Two aluminium castings of a motor are screwed together across a plastic ring, which must not carry the clamping force. This part carries it and lines the castings up.
- The castings' faces must stand 11.0 mm apart.
- Each casting has a flat-bottomed seat, 5.00 mm across and 3.5 mm deep, opposite the other.
- An M3 screw passes through both seats and clamps with about 1 kN.
- The part must also conduct, since it earths the rear casting.
- It is put in by hand.
- 8,000 a year, two to a motor, equal in length.

It has to be a stiff, conducting tube that bottoms in both seats: 3.5 + 11 + 3.5 = 18 mm. I turn it from free-cutting steel in one chucking and grind the ends to length, since two unequal tubes would tilt the castings.

The outside is 4.98 mm, which leaves 0.02 mm of play: close enough to locate, loose enough for fingers. The bore is 3.2 mm, to pass the screw. Outer edges are broken by 0.2 mm, so that they enter easily and stay out of the seat's corner.

That leaves an end face from 3.2 to 4.58 mm, or 8.4 mm². At 1 kN it presses on the aluminium with 119 MPa, below the roughly 160 MPa at which a die casting yields.

CAD program (build123d, mm):

```python
"""Dowel sleeve."""

from build123d import *

RING_L = 11
DOWEL_D, DOWEL_BORE, DOWEL_SEAT, DOWEL_PLAY, DOWEL_EDGE = 5, 3.2, 3.5, 0.02, 0.2  # hollow dowels round the tie screws
DOWEL_L = RING_L + 2 * DOWEL_SEAT  # they bottom in both seats, so the tie screws clamp metal on metal and the lead ring cannot let them go slack


def tube_section(outer, bore, length, edge=0):
    """The section of a tube on z = 0, with all four edges broken by edge."""
    with BuildSketch(Plane.XZ) as section:
        with Locations((bore / 2, 0)):
            Rectangle((outer - bore) / 2, length, align=(Align.MIN, Align.MIN))
        if edge:
            chamfer(section.vertices(), edge)
    return section.sketch


with BuildPart() as sleeve:
    revolve(tube_section(DOWEL_D - DOWEL_PLAY, DOWEL_BORE, DOWEL_L), Axis.Z)
    chamfer(sleeve.edges().filter_by(GeomType.CIRCLE).group_by(SortBy.RADIUS)[-1], DOWEL_EDGE)

result = sleeve.part
```
